- Carries the hydraulic shock absorber that stops a robot's vertical arm. One lug serves the upper end of travel and one the lower, facing opposite ways.
- Datum: a point on the back edge of the carriage plate, midway across its 20 mm thickness. The edge is free for 55 mm above and below.
- Absorber: thread M20 x 1, 88 mm long, with a lock nut 24 mm across flats. Its axis is parallel to the edge, 44 mm to the side of the datum and 14 mm out from the edge.
- The arm slides past 3 mm behind the plane of the edge, from 40 mm to the side outwards. A chain carrier on the arm's back passes too; it stands 3 mm out from that plane, from 62 mm to the side outwards.
- The arm's guide block is fixed to the plate at the datum's height, from 10 to 35 mm to the same side, 1 mm behind the plane of the edge.
- Load: 5.3 kN along the absorber (100 J over 19 mm), only in an emergency.
- The lugs ride on a fast axis, so mass counts.
- 800 a year.

The blow acts 44 mm to the side of the plate, so the lug is a tee: a tall foot on the edge and a short stem out to the absorber. It is symmetrical about the stem, and the same piece serves both ends.

The stem is 28 x 28 mm, which leaves 4 mm of wall beside the M20 thread. Where it leaves the foot the moment is 5.3 kN x 35 mm = 186 N m and the stress about 51 MPa. 6061-T6 takes that easily and weighs a third of steel. Fillets of 8.5 mm ease the corners.

The foot is 92 mm tall and 18 wide, with two M8 screws 74 mm apart to resist the turning moment. A 6 mm dowel between them takes the direct blow, so the lug can't creep along the edge. The back is one flat plane, which keeps the stem 1 mm clear of the guide block and 3 mm clear of the arm. The stem ends 58 mm to the side, 4 mm short of the chain carrier. The lug is milled from flat bar.

CAD program (build123d, mm):

```python
"""Stop lug. A tee on the back edge of the carriage plate; its stem holds a shock absorber."""

from collections import namedtuple
from build123d import *

BACK = (0, 1, 0)
FRONT = (0, -1, 0)
DOWN = (0, 0, -1)
CUT = Mode.SUBTRACT
STANDING = (Align.CENTER, Align.CENTER, Align.MIN)
CLEARANCE = {3: 3.4, 4: 4.5, 5: 5.5, 6: 6.6, 8: 9, 16: 17.5}  # ISO 273, medium
Guide = namedtuple("Guide", "rail_w rail_h waist hole head sink screw height gap block_w block_l steel_l along across deep")
GUIDE_20 = Guide(20, 17.5, 14.6, 6, 9.5, 8.5, 5, 30, 4.6, 44, 77.5, 50.5, 36, 32, 6)  # profile rail and block, ISO 12090
GUIDE_15 = Guide(15, 15, 11, 4.5, 7.5, 5.3, 4, 28, 4.3, 34, 61.4, 39.4, 26, 26, 5)
DOWEL = (6, 20)
SEAT_X = -132
LEAD_IN = 0.5
PLATE_T = 20
PLATE_XS = (SEAT_X - GUIDE_15.height - PLATE_T, SEAT_X - GUIDE_15.height)
LUG_W, LUG_H, LUG_LEG, LUG_SCREWS = 28, 28, 18, 74
Absorber = namedtuple("Absorber", "thread body stroke nose")
ABSORBER = Absorber(20, 88, 19, 6)
ARM_W = 50
ARM_D = 40
ARM_Y = -180
ARM_X = PLATE_XS[0] - GUIDE_20.height - ARM_W / 2
Y_RAIL_L, Y_RAIL_Z = 1374, 996
END_BLOCK_PAD = (-4, ARM_D / 2 + 3 + LUG_W / 2)


def on(place, *points):
    """Points of a placed piece, in the robot's frame."""
    return [tuple((place * Pos(*p)).position) for p in points]


def about(middle, size):
    return middle - size / 2, middle + size / 2


ARM_RIGHT = ARM_X + ARM_W / 2
END_BLOCKS = [Pos(ARM_RIGHT, ARM_Y, Y_RAIL_Z + s * Y_RAIL_L / 2) for s in (1, -1)]
ABSORBER_AT = on(END_BLOCKS[0], END_BLOCK_PAD)[0][:2]


def outline(corners):
    """A sketch through (u, v) or (u, v, radius)."""
    with BuildSketch(mode=Mode.PRIVATE) as sketch:
        Polygon(*(c[:2] for c in corners), align=None)
        for u, v, r in (c for c in corners if len(c) > 2 and c[2]):
            fillet(sketch.vertices().sort_by_distance((u, v, 0))[0], r)
    return sketch.sketch


def prism(axis, section, span, mode=Mode.ADD, taper=0, blend=0):
    """A sketch or list of corners, extruded along x (y, z), y (x, z) or z (x, y); blend rounds the edges of its smaller end."""
    plane, sign = {"x": (Plane.YZ, 1), "y": (Plane.XZ, -1), "z": (Plane.XY, 1)}[axis]
    sketch = outline(section) if isinstance(section, list) else section
    with BuildPart(mode=Mode.PRIVATE) as bar:
        with BuildSketch(plane.offset(sign * span[0])):
            add(sketch)
        extrude(amount=sign * (span[1] - span[0]), taper=taper)
        if blend:
            fillet(bar.faces().filter_by(plane).sort_by(SortBy.AREA)[0].edges(), blend)
    add(bar.part, mode=mode)


def rod(points, way, d, length, mode=Mode.ADD):
    with Locations(*(Location(Plane(p, z_dir=way)) for p in points)):
        Cylinder(d / 2, length, align=STANDING, mode=mode)


def drill(points, way, d, depth):
    rod(points, way, d, depth, CUT)


def lead_in(points, way, d):
    with Locations(*(Location(Plane(p, z_dir=way)) for p in points)):
        Cone(d / 2 + LEAD_IN, d / 2, LEAD_IN, align=STANDING, mode=CUT)


def seat(points, way, d, depth):
    """A reamed or bored hole, H7."""
    drill(points, way, d, depth)
    lead_in(points, way, d)


def dowel_hole(points, way, dowel, spare=0):
    """Blind, so that the dowel can't work through: reamed for half its length, drilled a little further."""
    d, length = dowel
    drill(points, way, round(d - 0.2, 1), length / 2 + spare + 1.5)
    seat(points, way, d, length / 2 + spare)


x, edge, end, half = ABSORBER_AT[0] - sum(PLATE_XS) / 2, LUG_LEG / 2, (LUG_SCREWS + LUG_LEG) / 2, LUG_H / 2
side = [(edge, end, 3), (-edge, end, 3), (-edge, half, 8.5), (x - LUG_W / 2, half, 3)]
with BuildPart() as lug:
    prism("y", side + [(x, -z, r) for x, z, r in side[::-1]], (0, LUG_W))
    drill([(0, LUG_W, z) for z in about(0, LUG_SCREWS)], FRONT, CLEARANCE[8], LUG_W)
    dowel_hole([(0, 0, 0)], BACK, DOWEL, 0.5)
    drill([(x, LUG_W / 2, half)], DOWN, ABSORBER.thread, LUG_H)

result = lug.part
```
